At the bottom of a well in a controller's lid, a panel covers the circuit board and leaves its ports and switches within reach. Datum: x from the well's near wall, y from the well's centre line, z from the board's top.
- Well: x 0 to 46, y -61 to 61; its walls end at z 13.9.
- Two 9-way D-subs at (18, -20) and (18, 0), fixings 25 mm apart along x, wide sides towards +y, flange fronts at z 11; jack posts screw into them.
- M3 threaded posts, top at z 11: (5.5, -40) and (42, 54).
- Eight-way DIP switch, 22.5 mm long, at (16, 34), top at z 10.
- Slide switch at (16, 47), 2.4 mm travel along x, slider top at z 11.4. It must not be moved by chance.
- Reset button at (34.5, 47).
- A thumb presses with 30 N beside the slide switch.
- Leave a flat place for a 29 x 12 mm label round (23, -40).
- Earthed through its fixings; 600 a year.

The panel lies on the connector flanges and both posts at z 11. In 1.5 mm 5052-H32 its face is at z 12.5, which leaves 1.4 mm below the well's walls and puts the slider 1.1 mm under the face, where only a pen moves it.

The outline is 47 x 117 mm and reaches under the well's far wall. Jack posts hold the middle and a screw holds each end, but the sheet runs on past both screws, and the corner by the slide switch hangs free. Both ends are therefore folded down into flanges 32.75 mm long that stop 0.2 mm above the board. Under a thumb the flange lands on the board and the panel bends no further.

The reset hole is 6 mm. From it a 2.5 mm slot runs to the panel's end and doubles as the relief where the flange stops. The DIP window is 26 x 7 mm, the slide switch's slot 12.5 x 6 mm. Laser cutting handles all these outlines without tools.

The model, in FreeCAD:

```python
"""Host panel.

The well's near wall is at x = 240 and its centre line at y = 75; z = 0 is the panel's underside, 11 above the board.
"""

import math
import FreeCAD as App
import Part
from FreeCAD import Vector

SHEET, RADIUS = 1.5, 1.5
BEND = SHEET + RADIUS
M3_CLEAR = 3.4
RELIEF = 0.9
END_POST = 282
SWITCH_POST = (END_POST, 129)
DSUB = {9: (30.8, 25, 16.4), **dict.fromkeys((15, 26), (39.1, 33.3, 24.7)), 37: (69.3, 63.5, 54.9)}
NOSE_W = 7.9
SLOPE = 10
CUTOUT_MARGIN, CUTOUT_ENDS, CUTOUT_R, CUTOUT_HOLE = 1.75, 0.3, 2, 3.2  # the 9-way cutout is 20.5 x 11.4
HOST_EDGES = (240.5, 16.5, 287.5, 133.5)
SERIAL_X = 258
SPARE_AT, PENDANT_AT, HOST_AT = [(SERIAL_X, 35 + 20 * i) for i in range(3)]
PANEL_POST = (SERIAL_X - DSUB[9][1] / 2, SPARE_AT[1])
DIP_AT = (256, 109)
DIP_WINDOW = (26, 7)
MODE_AT = (256, 122)
MODE_WINDOW = (12.5, 6)
RESET_AT, RESET_HOLE, RESET_SLOT = (274.5, 122), 6, 2.5  # the keyhole's slot is also the flange's relief
HOST_FLANGE, HOST_FLANGE_H = RESET_AT[0] - RESET_SLOT / 2 - HOST_EDGES[0], 12.3  # under a finger the flanges come down on the board


def prism(curves, along=Vector(0, 0, SHEET)):
    """Extrude the closed outline that the curves make, in order."""
    return Part.Face(Part.Wire([c.toShape() for c in curves])).extrude(along)


def upright(solid):
    """The edges that run through the sheet's thickness."""
    return [e for e in solid.Edges if e.BoundBox.ZLength > SHEET / 2]


def hole(at, diameter):
    return Part.makeCylinder(diameter / 2, SHEET, Vector(*at, 0))


def slot(length, width):
    """A slot along x, centred on the origin."""
    x, r = (length - width) / 2, width / 2
    return prism([
        Part.LineSegment(Vector(-x, -r, 0), Vector(x, -r, 0)),
        Part.Arc(Vector(x, -r, 0), Vector(x + r, 0, 0), Vector(x, r, 0)),
        Part.LineSegment(Vector(x, r, 0), Vector(-x, r, 0)),
        Part.Arc(Vector(-x, r, 0), Vector(-x - r, 0, 0), Vector(-x, -r, 0)),
    ])


def keyhole(at, diameter, width, length):
    """A round hole with a slot that runs from its centre towards +y."""
    x, y = at
    r, w = diameter / 2, width / 2
    neck = y + math.sqrt(r**2 - w**2)
    left, right = Vector(x - w, neck, 0), Vector(x + w, neck, 0)
    end_left, end_right = Vector(x - w, y + length, 0), Vector(x + w, y + length, 0)
    return prism([
        Part.Arc(left, Vector(x, y - r, 0), right),
        Part.LineSegment(right, end_right),
        Part.LineSegment(end_right, end_left),
        Part.LineSegment(end_left, left),
    ])


def d_corners(ways, margin, ends=0):
    """Corners of a D that stands margin outside the socket's nose, and more at its ends; the wide side is +y."""
    y = NOSE_W / 2 + margin
    x = DSUB[ways][2] / 2 + margin + ends + 0.4
    narrow = x - 2 * y * math.tan(math.radians(SLOPE))
    return [(-narrow, -y), (narrow, -y), (x, y), (-x, y)]


def d_shape(ways, margin, radius=2, ends=0):
    points = [Vector(x, y, 0) for x, y in d_corners(ways, margin, ends)]
    shape = Part.Face(Part.makePolygon(points + points[:1])).extrude(Vector(0, 0, SHEET))
    return shape.makeFillet(radius, upright(shape))


def d_fixings(ways):
    return [(side * DSUB[ways][1] / 2, 0) for side in (-1, 1)]


def d_cutout(ways, at):
    cutout = [d_shape(ways, CUTOUT_MARGIN, CUTOUT_R, CUTOUT_ENDS)]
    cutout += [hole(p, CUTOUT_HOLE) for p in d_fixings(ways)]
    return [c.translated(Vector(*at, 0)) for c in cutout]


def flange(corner, inward, up, length, height):
    """A right-angle bend with its leg; corner is the middle of the outside mould line."""
    up = Vector(0, 0, up)
    along = inward.cross(up) * length
    start = corner - along * 0.5

    def at(u, v):
        return start + inward * u + up * v

    outer = BEND - BEND * math.sqrt(0.5)
    inner = BEND - RADIUS * math.sqrt(0.5)
    return prism([
        Part.Arc(at(BEND, 0), at(outer, outer), at(0, BEND)),
        Part.LineSegment(at(0, BEND), at(0, height)),
        Part.LineSegment(at(0, height), at(SHEET, height)),
        Part.LineSegment(at(SHEET, height), at(SHEET, BEND)),
        Part.Arc(at(SHEET, BEND), at(inner, inner), at(BEND, SHEET)),
        Part.LineSegment(at(BEND, SHEET), at(BEND, 0)),
    ], along)


x0, y0, x1, y1 = HOST_EDGES
face = Part.makeBox(x1 - x0, y1 - y0, SHEET, Vector(x0, y0, 0))
face = face.makeFillet(2, [e for e in upright(face) if e.CenterOfMass.x > (x0 + x1) / 2])

cuts = [Part.makeBox(HOST_FLANGE + RESET_SLOT, BEND, SHEET, Vector(x0, y, 0)) for y in (y0, y1 - BEND)]
relief = slot(2 * RELIEF + RESET_SLOT, RESET_SLOT).rotated(Vector(0, 0, 0), Vector(0, 0, 1), 90)
cuts.append(relief.translated(Vector(RESET_AT[0], y0 + BEND, 0)))
for at in (PENDANT_AT, HOST_AT):
    cuts += d_cutout(9, at)
cuts += [hole(at, M3_CLEAR) for at in (PANEL_POST, SWITCH_POST)]
dip = Part.makeBox(*DIP_WINDOW, SHEET, Vector(DIP_AT[0] - DIP_WINDOW[0] / 2, DIP_AT[1] - DIP_WINDOW[1] / 2, 0))
cuts.append(dip.makeFillet(1, upright(dip)))
cuts.append(slot(*MODE_WINDOW).translated(Vector(*MODE_AT, 0)))
cuts.append(keyhole(RESET_AT, RESET_HOLE, RESET_SLOT, y1 - RESET_AT[1]))
panel = face.cut(cuts)

panel = panel.multiFuse([
    flange(Vector(x0 + HOST_FLANGE / 2, y1, SHEET), Vector(0, -1, 0), -1, HOST_FLANGE, HOST_FLANGE_H),
    flange(Vector(x0 + HOST_FLANGE / 2, y0, SHEET), Vector(0, 1, 0), -1, HOST_FLANGE, HOST_FLANGE_H),
])

result = panel.removeSplitter()
Part.show(result)
```
